The lower pivot of a robot joint also has to tell the controller the joint's angle. We need the pin that does both. Measure from the end face of the boss on the swinging centre piece, outward.

Inward of that face is a hexagon hole, 5.0 mm across flats with 0.3 mm corner radii, its mouth countersunk to 5.6 mm. Only 3.6 mm of its depth may be used, as another part twists beyond it. Outward, a fixed PTFE-lined bush of 6 mm bore runs from 0.1 to 5.1 mm. A potentiometer with a 4 mm D-shaped bore, its flat 1.5 mm from the axis, runs from 5.1 to 8.6 mm. Up to 10 mm is free.

The pin rocks ±48° and carries 330 N at the bush's middle. The angle between centre piece and potentiometer must repeat after service, and the pin must come out from the outside. Dry, greased surroundings. 80 a year.

A round press fit could go in at any angle, so a hexagon tenon clocks the pin to the centre piece. It goes in six ways, 60° apart: with the joint straight, the stub's flat must face the servo, or the angle reads wrong by 60° or more. The tenon is 5.03 mm across flats for a firm press and 3.5 mm long, and its corners are rounded by 0.8 mm to clear those of the hole. Reckoned as a round fit in the aluminium boss, the 0.03 mm gives about 200 MPa on six flats of 2 × 3 mm, so at a friction of 0.15 the pin takes about 1.1 kN to press in or draw out.

The bush is lined, so the journal needs a ground surface but no hardening, and free-cutting 303 stainless will do. At the tenon's root the load bends the pin by 330 × 2.6 = 860 N mm, about 70 MPa on a 5 mm section.

The journal is 5.97 mm across, and its step round the hexagon is the shoulder that stops the pin on the boss, on a ring just under 0.2 mm wide outside the countersink. It narrows to a 4 mm stub with a milled flat for the potentiometer, and ends 0.3 mm beyond the case. An M2 hole 4.5 mm deep in the end takes a screw to draw the pin out; it must be of class 12.9, which bears 2 kN. The pin is turned from bar, ground on the journal, then milled standing in a collet.

The model, in CadQuery:

```python
"""Potentiometer pin. Its hexagon clocks the flat that turns the potentiometer; an M2 screw in its end draws it out again.

z runs along the pin from the joint's centre: the boss's end face lies at z = -12.9, and outward is -z.
"""

import math

import cadquery as cq

LOW_ARM = -18
ARM_T = 4
PIVOT = dict(bore=6, outside=8, width=5, flange=12, lip=1)  # steel-backed PTFE bush: 11 MPa under this pin's 330 N, of 60 that it bears rocking
LUG_Z = 9.3
END_PLAY = 0.1
TENON_HEX = 5
TENON_CORNER = 0.8
PULL_DEPTH = 4.5
PRESS = 0.03
JOURNAL_PLAY = 0.03
POT_T = 3.5
POT_SHAFT = 4
POT_FLAT = 1.5
POT_NECK = LOW_ARM + 0.2

LOW_RACE = LOW_ARM + ARM_T + PIVOT["lip"]
POT_PIN_SEAT = LOW_RACE + END_PLAY


def tenon_hexagon(across, corner):
    return (
        cq.Sketch()
        .regularPolygon(across / 2 / math.cos(math.pi / 6), 6)
        .vertices()
        .fillet(corner)
        .reset()
    )


JOURNAL_R = (PIVOT["bore"] - JOURNAL_PLAY) / 2
POT_PIN_END = LOW_ARM - POT_T - 0.3

top, stub = -LUG_Z - 0.1, POT_SHAFT / 2
pin = (
    cq.Workplane("XZ")
    .polyline([
        (0, top),
        (TENON_HEX / 2 - 0.2, top),
        (JOURNAL_R, top - 0.7),
        (JOURNAL_R, POT_NECK),
        (stub, POT_NECK),
        (stub, POT_PIN_END + 0.3),
        (stub - 0.3, POT_PIN_END),
        (0, POT_PIN_END),
    ])
    .close()
    .revolve(360, (0, 0, 0), (0, 1, 0))
)

pull_hole = cq.Workplane("XY", origin=(0, 0, POT_PIN_END)).circle(2 / 2).extrude(PULL_DEPTH)

seat = cq.Workplane("XY", origin=(0, 0, POT_PIN_SEAT))
tenon = seat.placeSketch(tenon_hexagon(TENON_HEX + PRESS, TENON_CORNER)).extrude(top - POT_PIN_SEAT)
around_tenon = seat.circle(JOURNAL_R + 1).extrude(top - POT_PIN_SEAT).cut(tenon)

flat = cq.Workplane("XY", origin=(POT_FLAT, 0, POT_PIN_END)).box(
    stub, 2 * stub, POT_NECK - POT_PIN_END, centered=(False, True, False)
)

result = pin.cut(pull_hole).cut(around_tenon).cut(flat)
```
